Outside a chemical pump, two 8 mm steel rods slide back and forth between its end castings, one above the body and one below. Each needs a guard against acid fumes and fingers. Distances are from the pump's middle.

- Each casting has a socket for the guard, 20.5 mm across, with its mouth at 103 mm and its floor at 106.5 mm. The rod runs through the centre.
- The castings may draw together by 1.2 mm in all as the pump settles. The guard must not hold them apart.
- The rod must not rub on it.
- Beside the upper guard stands the liquid outlet, 22.6 mm across at that height. Its axis is 22 mm from the rod's, and it carries liquid at up to 180 °C.
- The guard goes in as the castings are brought together.
- 1,600 a year, the same for both places.

The hot outlet decides the material. Between it and the rod's axis there is 22 - 11.3 = 10.7 mm, so a 20 mm guard passes with 0.7 mm to spare and a 22 mm one would touch. At that distance from a tube at 180 °C I choose PTFE, which also stands the fumes.

A plain length sawn from extruded tube is enough, since the two sockets hold it without screws. The wall is 1.5 mm. That leaves a 17 mm bore, 4.5 mm clear of the rod all round.

The socket floors are 213 mm apart and the guard is 211.5 mm long. Of the 1.5 mm of end play, 1.2 mm is for the castings drawing together and 0.3 mm remains. The guard itself grows that much in about 11 K, so a warm guard between settled castings is to be tested. Even if the guard slides fully to one end, the other end stays 2 mm deep in its socket.

The part in build123d (millimetres):

```python
"""Guard tube, standing on one end at z = 0; the pump's middle is at half its length."""

from build123d import *

MOUTH_AT = 0.6
ROD_BUSH_AT = 107.5
SOCKET_AT = ROD_BUSH_AT - 1
END_PLAY = 2 * MOUTH_AT + 0.3  # the castings meet after drawing together by 2 * MOUTH_AT, and 0.3 is left
GUARD_D = 20
GUARD_WALL = 1.5
GUARD_L = 2 * SOCKET_AT - END_PLAY
UP = (Align.CENTER, Align.CENTER, Align.MIN)
d = GUARD_D
inside = GUARD_D - 2 * GUARD_WALL
length = GUARD_L

with BuildPart() as tube:
    Cylinder(d / 2, length, align=UP)
    Hole(inside / 2)

result = tube.part
```
